This is the anvil of a hand press that squeezes a row of wire hooks into a belt end.

Datum: the front edge, the middle of the width, and the base's milled seat.
- Belt and hook row: up to 152 mm wide. The working face lies 14 mm above the seat.
- Load: 16.6 kN, spread over the row along a line 23 mm behind the front edge. The base leaves gaps of up to 39 mm between its walls.
- A comb 154 mm wide and 19 mm deep, which holds the hooks, starts 34 mm back. Its underside lies 4 mm below the working face. Its two M5 screws come from below, 50 mm either side of the middle and 47 mm back.
- Two M6 screws from the base enter at ±54 mm, 21 mm back.
- A plate on each end, 155 mm apart, takes M6 screws 8 and 28 mm back, 6.5 mm above the seat.
- The seat is 53.4 mm deep.
- 2,000 a year.

The shape is a plain block, so it is sawn from flat bar instead of cast: C45, 155 × 53 × 14 mm. The hook wires would dent soft steel, so the working face is induction-hardened and ground.

Strength is no problem. Over a 39 mm gap, 109 N/mm gives 21 Nm, and the 34 mm ahead of the comb carries it at about 23 MPa even with an M6 hole taken out of the section. The thickness is set by the face height and by the threads. The holes from below end 2.3 mm under the face, so it stays unbroken where the hooks are pressed.

A 4 mm rebate along the back seats the comb and gives the hooks' loops room to sink. Plain 5.5 mm holes there pass the comb's screws, so the comb can be changed while the jaw stays on the base.

The part in FreeCAD (millimetres):

```python
"""Lower jaw. Placed by its underside; y runs back from the front of the press's base, 47 mm ahead of the jaw's front edge."""

import FreeCAD as App
import Part
from FreeCAD import Vector

PITCH = {3: 0.5, 4: 0.7, 5: 0.8, 6: 1, 8: 1.25, 12: 1.5}
JAW_TAP = (8.5, 10.2)
GUIDE_TAP = (10, 13)
SEAT = 42
JAW_FRONT, COMB_FRONT, JAW_BACK, JAW_W, JAW_T, REBATE = 47, 81, 100, 155, 14, 4
ANVIL = SEAT + JAW_T
GAP = 2.5
HINGE = Vector(94, ANVIL + GAP, 0)
GUIDE_SCREWS = (Vector(55, 48.5, 0), Vector(75, 48.5, 0))
JAW_SCREW = Vector(54, 68, 0)
COMB_SCREW_X = 50


def bore(at, along, d, depth, point=True):
    """A drilled hole from its mouth."""
    hole = Part.makeCylinder(d / 2, depth, at, along)
    if point:
        hole = hole.fuse(Part.makeCone(d / 2, 0, 0.3 * d, at + along * depth, along))
    return hole


def tapped(at, along, d, depth, drilled):
    """A blind thread, with the tap drill's end beyond it."""
    drill = bore(at, along, round(d - PITCH[d] + 0.01, 1), drilled)
    return bore(at, along, d, depth, False).fuse(drill)


jaw = Part.makeBox(JAW_W, JAW_BACK - JAW_FRONT, JAW_T, Vector(-JAW_W / 2, JAW_FRONT, 0))
rebate = Part.makeBox(
    JAW_W, JAW_BACK - COMB_FRONT, REBATE, Vector(-JAW_W / 2, COMB_FRONT, JAW_T - REBATE)
)
jaw = jaw.cut(rebate)  # seats the comb, and lets the hooks' loops sink

for s in (1, -1):
    jaw = jaw.cut(tapped(Vector(s * JAW_SCREW.x, JAW_SCREW.y, 0), Vector(0, 0, 1), 6, *JAW_TAP))
    jaw = jaw.cut(bore(Vector(s * COMB_SCREW_X, HINGE.x, 0), Vector(0, 0, 1), 5.5, JAW_T))
    for at in GUIDE_SCREWS:
        jaw = jaw.cut(tapped(Vector(s * JAW_W / 2, at.x, at.y - SEAT), Vector(-s, 0, 0), 6, *GUIDE_TAP))

result = jaw.removeSplitter()
Part.show(result)
```
